This panel closes the left wing of a 92 kg cargo drone from below. In mm, x runs outward from the centre plane, y forward from the trailing edge.

- Follow NACA 43012 ribs: chord 530 at x 430, 376 at x 2200. Fair into the fuselage side with a 1 mm gap; end at x 2503.
- Bond to ribs at x 300, 595, 665, 973, 1275, 1580, 1890 and 2191, a web at y 179 and the upper skin.
- Clear an aileron from x 977 to 2187, hinged at y 158.
- Let through two boom clamps, 68 x 24, at x 630, y 455 and 135; a connector at x 619 to 660, 64 long about y 254.5, and the 50 x 78 skirt at x 636 that shuts its window; and a 14 x 36 probe at x 1881, y 262.
- Give access to a servo at x 1554 to 1599, 55 long about y 255. Its arm works through the opening, which a slotted cover, 116 x 91, shuts from outside on tape.
- Carry 1.1 kPa mean air load at 2.5 g, in rain. Spars take the bending.
- 24 a year.

The panel is over 2 m long and curved both ways at root and tip, yet only 24 are needed each year. ABS formed over one plug suits that; a carbon skin would need a mould and lay-up time. Splitting the wing at its leading and trailing edges leaves an open shell.

The wall is 1.0 mm. Upward bending puts the lower skin mainly in tension, so it is less likely to buckle than the upper one. Another 0.5 mm would add about 0.4 kg.

All openings are routed after forming. The clamp windows are 72 x 30 mm, 2 to 3 mm clear all round. The connector gets 52 x 80 mm and the probe 15 x 37 mm. The servo opening, 100 x 76 mm, lets the servo out with its arm. The aileron cut-out leaves 1.5 mm at each end. Every opening has rounded corners, because a sharp corner in thin ABS starts cracks.

The model, in CadQuery:

```python
"""Left lower skin. x runs outward and z up; y runs aft from the trailing edge, so the brief's y is negative here."""

import math
import cadquery as cq

PLY = 4
BOND, SEAM = 0.15, 0.09  # glue line, and what a skin stops short of a seam
TRAILING_Y, WING_Z = 258, 465
DIHEDRAL, INCIDENCE = 3, 2
WING_WALL = 1.0
THICKNESS = 0.12  # NACA 43012
CAMBER_SLOPE, CAMBER_KNEE = 0.044, 0.2
ROOT_CHORD, TAPER = 567, 0.087
PANEL = (430, 2200)
FILLET_ROWS = [(135, -730, 96, -0.06, 1.26, 0.7), (163, -682, 56, -0.06, 1.13, 0.75), (183, -650, 35, -0.06, 1.06, 0.8), (205, -621, 20, -0.06, 1.02, 0.85),
               (232, -593, 10, -0.05, 1, 0.9), (265, -571, 4, -0.02, 1, 0.95), (300, -556, 1, 0, 1, 0.98), (350, -542, 0, 0, 1, 1)]
TIP_ROWS = [(2260, -367, 0, 0, 1, 1), (2312, -347, 0, 0, 1, 1.05), (2353, -316, 0, 0, 1.02, 1.15), (2388, -268, 0, 0, 1.06, 1.3),
            (2421, -201, 0, 0, 1.12, 1.45), (2455, -126, 0, 0, 1.2, 1.6), (2484, -61, 0, 0, 1.3, 1.7), (2503, -16, 0, 0, 1.3, 1.7)]
SLANT_ABOUT = -300
ROOT_GAP = 1.0
AILERON = (977, 2187)
AILERON_GAP = 1.5
HINGE_Y = -158
SHROUD_Y = -162
RIB_X = {"Root rib": 300, "Servo rib": 1580, "Outer bay rib": 1890}
HARNESS_MIDDLE = -254.5
SOCKET_WINDOW = (6, 52, 80)
PROBE_Y = -262
PROBE_BODY = (14, 36, 28)
BOOM_SPAN = 630
CLAMP_Y = (-455, -135)
CLAMP_WIDTH = 68
CLAMP_LENGTH = 24
SERVO = dict(length=40, width=20, below=28, above=10, offset=10)
ARM_Z = 13
ARM = 4
AILERON_LINK = dict(rod=87, arm=40, horn=68, travel=20, servo=(-34, 38.5))  # full travel asks 2.2 N m of the servo at 28 m/s, and 3.4 at 35
HATCH = (100, 76, 8)
HOOD_ROWS = [(-1040, 86, 502, 146), (-915, 112, 531, 167), (-820, 124, 548, 178), (-670, 136, 570, 190), (-515, 144, 586, 199), (-290, 146, 598, 204),
             (-55, 130, 594, 196), (135, 104, 580, 172), (370, 72, 560, 130), (620, 42, 539, 90), (750, 27, 528, 74)]
HEM_Z, SIDE_BULGE = 430, 0.35
ROLLED = cq.Location((0, TRAILING_Y, WING_Z)) * cq.Location((0, 0, 0), (0, 1, 0), -DIHEDRAL)
WING = ROLLED * cq.Location((0, 0, 0), (1, 0, 0), -INCIDENCE)
PROBE_X = RIB_X["Outer bay rib"] - (PLY + PROBE_BODY[0]) / 2 - BOND
AILERON_ARM_X = RIB_X["Servo rib"] + PLY / 2 + ARM_Z + ARM / 2


def cos(degrees):
    return math.cos(math.radians(degrees))


def spaced(first, last, count):
    return [first + (last - first) * k / (count - 1) for k in range(count)]


def faired(rows, t):
    """The row at t, on curves that pass through the given rows and never overshoot them."""
    rates = [[(v - u) / (b[0] - a[0]) for u, v in zip(a, b)] for a, b in zip(rows, rows[1:])]
    slopes = [rates[0], *([2 * p * q / (p + q) if p * q > 0 else 0 for p, q in zip(a, b)] for a, b in zip(rates, rates[1:])), rates[-1]]
    k = sum(row[0] < t for row in rows[1:-1])
    h = rows[k + 1][0] - rows[k][0]
    s = (t - rows[k][0]) / h
    return [(1 + 2 * s) * (1 - s) ** 2 * a + s * (1 - s) ** 2 * h * p + s * s * (3 - 2 * s) * b + s * s * (s - 1) * h * q
            for a, b, p, q in zip(rows[k], rows[k + 1], slopes[k], slopes[k + 1])]


def straight_row(x):
    return (x, -(ROOT_CHORD - TAPER * x), 0, 0, 1, 1)


def wing_row(x):
    if x < PANEL[0]:
        return faired([*FILLET_ROWS, straight_row(PANEL[0]), straight_row(PANEL[1])], x)
    if x > PANEL[1]:
        return faired([straight_row(PANEL[0]), straight_row(PANEL[1]), *TIP_ROWS], x)
    return straight_row(x)


def foil_point(row, u):
    x, lead, trail, slant, _, below = row
    half = 5 * THICKNESS * (0.2969 * math.sqrt(u) - 0.126 * u - 0.3516 * u**2 + 0.2843 * u**3 - 0.1036 * u**4)
    mean = CAMBER_SLOPE * (1 - u - max(1 - u / CAMBER_KNEE, 0) ** 3)
    y = lead + (trail - lead) * u
    return cq.Vector(x + slant * (y - SLANT_ABOUT), y, (trail - lead) * (mean - half) * below - SEAM * u)


def foil(x, out=0.0):
    """The lower surface of the aerofoil, from the nose aft, lying so far outside the inner face of its skin."""
    row = wing_row(x)
    sweep = wing_row(x + 0.5)[1] - wing_row(x - 0.5)[1]
    points = []
    for angle in spaced(0, 90, 21):
        u = 1 - cos(angle)
        way = (foil_point(row, min(u + 1e-4, 1)) - foil_point(row, u - 1e-4)).normalized() if u else cq.Vector(0, 0, -1)
        normal = cq.Vector(row[3] * way.z, way.z, -way.y)
        points.append(foil_point(row, u) + normal * (out * math.hypot(1, sweep * (1 - u) * normal.y)))
    return points


def skin_section(x):
    inner, (*outer, last) = foil(x), foil(x, WING_WALL)
    for face in (inner, outer):
        face[0] += cq.Vector(0, 0, -SEAM)
    outer = [inner[-1] + cq.Vector(0, 0, WING_WALL**2 / (last.z - inner[-1].z)), *outer[::-1]]
    return cq.Wire.assembleEdges([
        cq.Edge.makeSpline(inner, parameters=list(range(len(inner)))),
        cq.Edge.makeLine(inner[-1], outer[0]),
        cq.Edge.makeSpline(outer, parameters=list(range(len(outer)))),
        cq.Edge.makeLine(outer[-1], inner[0]),
    ])


def side_x(y, z):
    """The half width of the fuselage."""
    _, shoulder_x, shoulder_z, hem_x = faired(HOOD_ROWS, y)
    t = (shoulder_z - z) / (shoulder_z - HEM_Z)
    return shoulder_x + (hem_x - shoulder_x) * (t + SIDE_BULGE * t * (1 - t))


WING_STATIONS = [*spaced(135, 300, 12), 322, 350, 385, 430, 490, 580, 710, 890, 1110, 1340, 1570, 1770, 1930, 2040, 2120, 2170, *spaced(2210, 2503, 13)]


def fillet_toe():
    """Where the root fillet of the skin meets the side of the fuselage, in plan."""
    points = []
    for k in range(21):
        inside, outside = WING_STATIONS[0], RIB_X["Root rib"]
        while outside - inside > 0.01:
            x = (inside + outside) / 2
            point = foil(x, WING_WALL)[k]
            at_x, at_y, at_z = (WING * cq.Location(point)).toTuple()[0]
            inside, outside = (inside, x) if at_x > side_x(at_y, at_z) + ROOT_GAP else (x, outside)
        points.append((point.x, point.y))
    return points


def root_trim():
    """What is trimmed off the skin at its root."""
    nose, *toe = fillet_toe()
    start = (nose[0] + 1.5, nose[1])
    toe = [(start[0] - 2, start[1] - 45), start, *[point for point in toe if point[1] > nose[1] + 35]]
    return (
        cq.Workplane("XY", origin=(0, 0, -150))
        .spline(toe)
        .lineTo(toe[-1][0] - 6, 130)
        .lineTo(40, 130)
        .lineTo(40, -850)
        .lineTo(toe[0][0], -850)
        .close()
        .extrude(300)
    )


def aileron_cutout():
    """The centre and the size of the aileron's opening, in plan."""
    return (sum(AILERON) / 2, 0), (AILERON[1] - AILERON[0] + 2 * AILERON_GAP, -2 * SHROUD_Y, 3)


def hatch_y(hinge_y, link):
    """The middle of the opening through which a servo is changed."""
    return hinge_y - link["rod"] - SERVO["offset"]


def lower_skin_openings():
    """Centre and size of the windows for the boom saddles, the boom's plug, the servo and the air-data probe."""
    saddles = [((BOOM_SPAN, y), (CLAMP_WIDTH + 4, CLAMP_LENGTH + 6, 3.5)) for y in CLAMP_Y]
    return [*saddles, ((BOOM_SPAN + SOCKET_WINDOW[0], HARNESS_MIDDLE), (*SOCKET_WINDOW[1:], 4)), ((AILERON_ARM_X, hatch_y(HINGE_Y, AILERON_LINK)), HATCH),
            ((PROBE_X, PROBE_Y), (PROBE_BODY[0] + 1, PROBE_BODY[1] + 1, 3.5))]


def wing_skin():
    shell = cq.Solid.makeLoft([skin_section(x) for x in WING_STATIONS])
    openings = cq.Workplane("XY")
    for centre, (length, width, radius) in [aileron_cutout(), *lower_skin_openings()]:
        opening = cq.Workplane("XY", origin=(*centre, -100)).rect(length, width).extrude(200).edges("|Z").fillet(radius)
        openings = openings.add(opening.solids())
    skin = cq.Workplane(obj=shell).cut(root_trim()).cut(openings)
    return cq.Workplane(obj=skin.val().fix())


result = wing_skin()
```
